On the control panel of a prosthetic arm, a fingertip, gloved or not, must work a small sealed switch through this piece, in splashing rain. With the panel's face as datum, the button slides in a ring of 4.1 mm bore that reaches from 0.1 mm above the face to 2.4 mm below it, and the switch's 3.5 mm plunger waits 4.9 mm below, needing 1.8 N over 0.25 mm. The button may not fall out or load the switch at rest, there is room for 7 mm across behind the ring, and 200 are made a year.

The piece is round and tiny, and 200 a year don't repay a mould, so I turn it from acetal, which slides well in the ring. The stem is 4 mm across, with 0.1 mm of play in the bore.

A 5.6 mm flange behind the ring keeps the button in and covers the whole switch plunger. Its foot ends 4.6 mm below the face, so 0.3 mm stays free and the switch is not loaded at rest. Play and switch travel add up to 0.55 mm. I let the top stand 1 mm proud, so at the end of a press it is still 0.35 mm above the ring and even a flat, gloved fingertip closes the switch.

Against rain, a groove 2.8 mm in diameter holds a 0.8 mm O-ring. The 0.65 mm gap squeezes it by about a fifth. The groove lies where the O-ring stays inside the bore over the whole stroke.

The model, in FreeCAD:

```python
"""Power button."""

import FreeCAD as App
import Part
from FreeCAD import Vector

PANEL = (22, 51, 5)
PANEL_BOARD_Z = -4.5
PANEL_ROOF = 1.4
PANEL_FIELD = (16, 46, 0.3)
PANEL_FACE = PANEL[2] - PANEL_FIELD[2]
BUTTON_D = 4
BUTTON_PROUD = 1
BUTTON_PLAY = 0.3
BUTTON_SEAL = (2.8, 1.1, -1.35, 0.8)
TACT_SWITCH_H = 4.3  # height of the switch plunger's top over the switch's circuit board


def rect(u0, u1, v0, v1):
    return [(u0, v0), (u1, v0), (u1, v1), (u0, v1)]


def turned(profile):
    """Revolves a profile about the frame's z."""
    points = [Vector(u, 0, v) for u, v in profile]
    face = Part.Face(Part.makePolygon(points + points[:1]))
    return face.revolve(Vector(0, 0, 0), Vector(0, 0, 1), 360)


def button_profile():
    """Its top still stands over the ring's when the switch has closed, so a flat or gloved fingertip works it."""
    r, under, foot = BUTTON_D / 2, -PANEL_ROOF - 1, PANEL_BOARD_Z + TACT_SWITCH_H + BUTTON_PLAY - PANEL_FACE
    return [(0, foot), (r + 0.8, foot), (r + 0.8, under), (r, under), (r, BUTTON_PROUD - 0.3), (r - 0.3, BUTTON_PROUD), (0, BUTTON_PROUD)]


d, width, z, _ = BUTTON_SEAL
button = turned(button_profile())
button = button.cut(turned(rect(d / 2, BUTTON_D, z - width / 2, z + width / 2)))

result = button
Part.show(result)
```
